A toothed belt on the right side of a welding robot's forearm needs a cover against spatter, dust and fingers. With the origin on the wrist's bend axis in the forearm's flat side face, x toward the tool and z up, the pulleys sit at (0, 0) and (−216, 77), up to 41 mm across, and stand 16 mm out of the face; M4 threads wait at (−302, 17), (−110, −15), (−260, 117), (−160, 108), (−54, 73) and (46, −11). The face reaches from x = −354 to 56, is about 120 mm high at the rear (z = 6 to 126) and slopes down to a 56 mm radius round the axis; fitters take the cover off to tension the belt, and 300 a year are needed.

Hot spatter rules out a thin plastic shell, and pressing tools for a curved sheet cover are hard to justify at 300 a year. The cover is therefore sand cast in A356 over a core, then faced and drilled.

It stands 24 off the joint face. The pulleys take 16 of that and the wall 4, which leaves 4 of air. The outline follows the forearm's side but is drawn in by 2.5, so a casting that comes out slightly large does not overhang. That makes it 405 long. The sides have 2° of draft, and the section is well rounded.

Six pillars, 18 across at the joint, carry the screws. The heads sit only 8 above the face, so short M4 screws do. Each seat is an 8.4 wide notch that runs out toward the rim, where a key reaches it from outside. The notches set the size of the pillars: at 12 across, the wall between notch and belt at (−110, −15) thins to a few tenths of a millimetre at the seat, which sand casting cannot hold, so the notch may open and let dust in. At 18 across about 3 is left there, and the pillars stay 17 clear of the nearest pulley.

CAD program (build123d, mm):

```python
"""Right cover.

x runs toward the tool and z up, but the origin lies 640 behind the wrist's bend axis, in the middle plane of the forearm:
the joint face is at y = -74, and the cover stands out of it toward -y.
"""

import math
from bisect import bisect
from collections import namedtuple
from functools import cache
from itertools import accumulate, groupby
from build123d import *

FOREARM_L = 640
CENTRE = (0, 0)
STOCK = 3  # usual machining stock on castings; this cover has 2 on its joint face
DRAFT = 1.5
LEAD = 0.5  # lead-in chamfer of seats and spigots
RING_LEAD_ANGLE = 30
POINT = 140  # drill point
CLEAR = {3: 3.4, 4: 4.5, 5: 5.5, 6: 6.6, 8: 9, 10: 11, 12: 13.5, 16: 18}


def moved(points, by):
    return [(a + by[0], b + by[1]) for a, b in points]


SIDE_Y = 74
CHEEK_R = 56
SIDE_PROFILE = [(400, 12, 127), (450, 6, 123), (500, -12, 114), (570, -42, 90), (625, -55, 62), (FOREARM_L + CHEEK_R, -CHEEK_R, CHEEK_R)]
COVER_X, COVER_H, COVER_WALL = 286, 24, 4
COVER_SCREWS = [(338, 17), (530, -15), (380, 117), (480, 108), (586, 73), (686, -11)]
WAYS = {"+X": (1, 0, 0), "-X": (-1, 0, 0), "+Y": (0, 1, 0), "-Y": (0, -1, 0), "+Z": (0, 0, 1), "-Z": (0, 0, -1)}


def point(up, level, at=CENTRE):
    """The point at that level on the axis named by up; at gives its two other coordinates."""
    k = "XYZ".index(up[1])
    return (*at[:k], level, *at[k:])


def plane(up, level, at=CENTRE):
    return Plane(point(up, level, at), x_dir=WAYS["+Y" if up[1] == "X" else "+X"], z_dir=WAYS[up])


def spot(up, level, at=CENTRE, turn=0):
    return plane(up, level, at).location * Rot(0, 0, turn)


def outline(x, y0, y1, z0, z1, n, mid, slope, half_only):
    """The section across X at x: y0 to y1 wide at height mid, z0 to z1 high, with draft from mid. n: 2 an ellipse, 6 nearly square."""
    y, half, edges = (y0 + y1) / 2, (y1 - y0) / 2, []
    for high, power in zip((z1 - mid,) if half_only else (z1 - mid, z0 - mid), n):
        lean = min(slope * abs(high), 0.6 * half)
        turns = [k * math.pi / 400 for k in range(401)]
        rise = [abs(math.sin(t)) ** (2 / power) if 0 < k < 400 else 0 for k, t in enumerate(turns)]
        fine = [(y + (half - lean * r) * math.copysign(abs(math.cos(t)) ** (2 / power), math.cos(t)), mid + high * r) for t, r in zip(turns, rise)]
        run = [0, *accumulate(map(math.dist, fine, fine[1:]))]
        steps = [(bisect(run, s := run[-1] * k / 16) - 1, s) for k in range(1, 16)]
        between = [[a + (b - a) * (s - run[i]) / (run[i + 1] - run[i]) for a, b in zip(fine[i], fine[i + 1])] for i, s in steps]
        ways = [Vector(0, -lean, way * high).normalized() * (run[-1] / 16) for way in (1, -1)]
        edges.append(Edge.make_spline([Vector(x, *p) for p in (fine[0], *between, fine[-1])], ways, parameters=list(range(17)), scale=False))
    return Wire([edges[0], Edge.make_line((x, y0, mid), (x, y1, mid))] if half_only else edges)


def closing_rows(row, depth, how):
    """Rows that close an end over depth: a "dome", a "barrel" about z, or "flat" with an edge of that radius."""
    x, y0, y1, z0, z1, n, mid = row
    y, out = (y0 + y1) / 2, []
    for f in (0.12, 0.2, 0.3, 0.4, 0.5, 0.6, 0.7, 0.8, 0.87, 0.93, 0.97, 0.99, 1):
        fy, fz = {"dome": (f, f), "barrel": (f, 1 - (1 - f) ** 4 * 1.3), "flat": (1, 1)}[how]
        edge = abs(depth) * (1 - f) * (how == "flat")
        out.append((x + depth * (1 - math.sqrt(1 - f * f)), y + (y0 - y) * fy + edge, y + (y1 - y) * fy - edge, mid + (z0 - mid) * fz + edge, mid + (z1 - mid) * fz - edge, n, mid))
    return out


def even_rows(rows):
    """Rows at even steps, on curves through the given ones that never overshoot."""
    flat = [(*r[:5], *(r[5] if isinstance(r[5], tuple) else (r[5], r[5])), r[6]) for r in rows]
    steps = [math.hypot(b[0] - a[0], max(abs(v - u) for u, v in zip(a[1:5], b[1:5]))) for a, b in zip(flat, flat[1:])]
    rates = [[(v - u) / h for u, v in zip(a, b)] for a, b, h in zip(flat, flat[1:], steps)]
    slopes = [rates[0], *([2 * p * q / (p + q) if p * q > 0 else 0 for p, q in zip(a, b)] for a, b in zip(rates, rates[1:])), rates[-1]]
    out, count = [], min(max(round(sum(steps) / 15), 16), 40)
    for i in range(count):
        s, k = i * sum(steps) / (count - 1), 0
        while k < len(steps) - 1 and s > steps[k]:
            s, k = s - steps[k], k + 1
        t, h = s / steps[k], steps[k]
        r = [(1 + 2 * t) * (1 - t) ** 2 * a + t * (1 - t) ** 2 * h * p + t * t * (3 - 2 * t) * b + t * t * (t - 1) * h * q for a, b, p, q in zip(flat[k], flat[k + 1], slopes[k], slopes[k + 1])]
        out.append((*r[:5], (r[5], r[6]), r[7]))
    return out


def sculpt(rows, at, start=None, end=None, draft=DRAFT, half_only=False):
    """A smooth solid along the X of at, through rows (x, y0, y1, z0, z1, n, mid); start and end are (depth, how) of a closed end."""
    first = closing_rows(rows[0], *start) if start else rows[:1]
    last = closing_rows(rows[-1], -end[0], end[1])[::-1] if end else rows[-1:]
    rows = even_rows([*first, *rows[1:-1], *last])
    near = [(rows[max(k - 1, 0)], rows[min(k + 1, len(rows) - 1)]) for k in range(len(rows))]
    steep = [min(math.hypot(1, max(abs(b[1] - a[1]), abs(b[2] - a[2])) / (b[0] - a[0])), 4) for a, b in near]
    return Solid.make_loft([at * outline(*r, math.tan(math.radians(draft)) * s, half_only) for r, s in zip(rows, steep)])


def boss(up, foot, top, at, size, r=0, edge=0, draft=DRAFT):
    """A boss that has size (a diameter, or two sides with corners r) at its top and widens toward its foot; edge rounds the top."""
    with BuildPart() as part:
        with BuildSketch(plane(up, top, at)):
            if isinstance(size, tuple):
                RectangleRounded(*size, r) if r else Rectangle(*size)
            else:
                Circle(size / 2)
        extrude(amount=-abs(top - foot))
        if draft:
            draft_faces = [f for f in part.faces() if abs(f.normal_at().dot(Vector(WAYS[up]))) < 0.5]
            add(part.part.solid().draft(draft_faces, plane(up, top, at), draft), mode=Mode.REPLACE)
        if edge:
            fillet(part.faces().sort_by(Axis((0, 0, 0), WAYS[up]))[-1].edges(), edge)
    return part.part


def block(up, foot, top, at, size, r=0, edge=0):
    return boss(up, foot, top, at, size, r, edge, draft=0)


def turned(profile, on=Plane.XY):
    """A profile of (radius, height) revolved about the normal of on."""
    with BuildPart() as part:
        with BuildSketch(Plane(on.origin, x_dir=on.x_dir, z_dir=-on.y_dir)):
            with BuildLine():
                Polyline(*profile, close=True)
            make_face()
        revolve(axis=Axis(on.origin, on.z_dir))
    return part.part


def sleeve(bore, outside, z0, z1):
    return turned([(bore / 2, z0), (outside / 2, z0), (outside / 2, z1), (bore / 2, z1)])


Cut = namedtuple("Cut", "kind name up top floor points size r", defaults=(0,))


def sign(up):
    return 1 if up[0] == "+" else -1


def facing(name, up, level, at=CENTRE, size=(1600, 1600), stock=STOCK):
    return Cut("face", name, up, level + sign(up) * (stock + 0.5), level, [at], size)


def recess(name, up, top, floor, points, size, r=0):
    return Cut("recess", name, up, top, floor, points, size, r)


def lead_in(cut):
    """Length and angle of a seat's chamfer."""
    return (cut.r, RING_LEAD_ANGLE) if cut.r else (LEAD, 45)


def counterbored(name, up, top, floor, points, d):
    return Cut("counterbore", name, up, top, floor, points, d)


def drilled(name, up, top, floor, points, d):
    return Cut("drill", name, up, top, floor, points, d)


def drill_tip(d, depth):
    return [(d / 2, -depth), (0, -depth - d / 2 / math.tan(math.radians(POINT / 2)))]


def cutter(cut):
    """The room that one feature takes, below its top."""
    depth = abs(cut.top - cut.floor)
    if isinstance(cut.size, tuple):
        return block("+Z", -depth, 0, CENTRE, cut.size, cut.r)
    r = cut.size / 2
    if cut.kind == "groove":
        return sleeve(*sorted((cut.size, 2 * cut.r - cut.size)), -depth, 0)
    lead, angle = lead_in(cut)
    wall = {"seat": [(r + lead * math.tan(math.radians(angle)), 0), (r, -lead), (r, -depth), (0, -depth)],
            "drill": [(r, 0), *drill_tip(cut.size, depth)],
            "ream": [(r, 0), (r, -depth), (r - 0.1, -depth), *drill_tip(cut.size - 0.2, depth + 1)],
            "tap": [(r, 0), (r, -depth), (r - cut.r / 2, -depth), *drill_tip(cut.size - cut.r, depth + 3 * cut.r)]}
    return turned([(0, 0), *wall.get(cut.kind, [(r, 0), (r, -depth), (0, -depth)])])


def machine(cuts):
    """Takes the features out of the part that is being built, side by side."""
    for up, own in groupby(cuts, lambda cut: cut.up):
        add([spot(up, cut.top, at) * tool for cut in own for tool in [cutter(cut)] for at in cut.points], mode=Mode.SUBTRACT)


def casting(outside, core):
    with BuildPart() as part:
        add(outside)
        add(core, mode=Mode.SUBTRACT)
    return part.part


def side_rows(inward, y0, y1, n, mid):
    """The outline of the forearm's side covers, drawn in by inward."""
    rows = [(COVER_X + inward, 6, 126), *SIDE_PROFILE[:-1], (FOREARM_L + CHEEK_R - inward, -CHEEK_R, CHEEK_R)]
    return [(x, z0 + inward, z1 - inward, y0, y1, n, mid) for x, z0, z1 in rows]


@cache
def forearm_cover_form():
    with BuildPart() as outside:
        add(sculpt(side_rows(2.5, 0, SIDE_Y + COVER_H, 4, SIDE_Y - 2), Plane.XZ, (58, "barrel"), (CHEEK_R - 2.5, "barrel"), draft=2, half_only=True))
    with BuildPart() as core:
        add(sculpt(side_rows(2.5 + COVER_WALL, 0, SIDE_Y + COVER_H - COVER_WALL, 4, SIDE_Y - 3), Plane.XZ, (54, "barrel"), (CHEEK_R - 6.5, "barrel"), draft=2, half_only=True))
        for at in COVER_SCREWS:
            add(boss("+Y", -SIDE_Y - COVER_H, 4 - SIDE_Y, at, 18, draft=2), mode=Mode.SUBTRACT)  # wide enough to wall the screw notches off from the belt
    return outside.part, core.part


def cover_cuts(up, level, top, seat_level, points, screw):
    """A cover is faced at level, and its screws are sunk from top to seat_level."""
    back = ("-" if sign(up) > 0 else "+") + up[1]
    return [facing("joint face", back, level, stock=2),
            drilled("screw holes", back, level, seat_level + sign(up), points, CLEAR[screw]),
            counterbored("screw heads", up, top, seat_level, points, 2 * screw)]


def side_cover_cuts(up):
    level, top, seat_level = (sign(up) * y for y in (SIDE_Y, SIDE_Y + COVER_H, SIDE_Y + 8))
    return [*cover_cuts(up, level, top, seat_level, COVER_SCREWS, 4)[:2],
            recess("screw notches", up, top, seat_level, moved(COVER_SCREWS[:2], (0, -5)) + moved(COVER_SCREWS[2:5], (0, 5)), (8.4, 18.4), 4),
            recess("front screw notch", up, top, seat_level, moved(COVER_SCREWS[5:], (5, 0)), (18.4, 8.4), 4)]


RIGHT_COVER_CUTS = side_cover_cuts("-Y")

with BuildPart() as cover:
    add(casting(*forearm_cover_form()))
    machine(RIGHT_COVER_CUTS)

result = cover.part
```
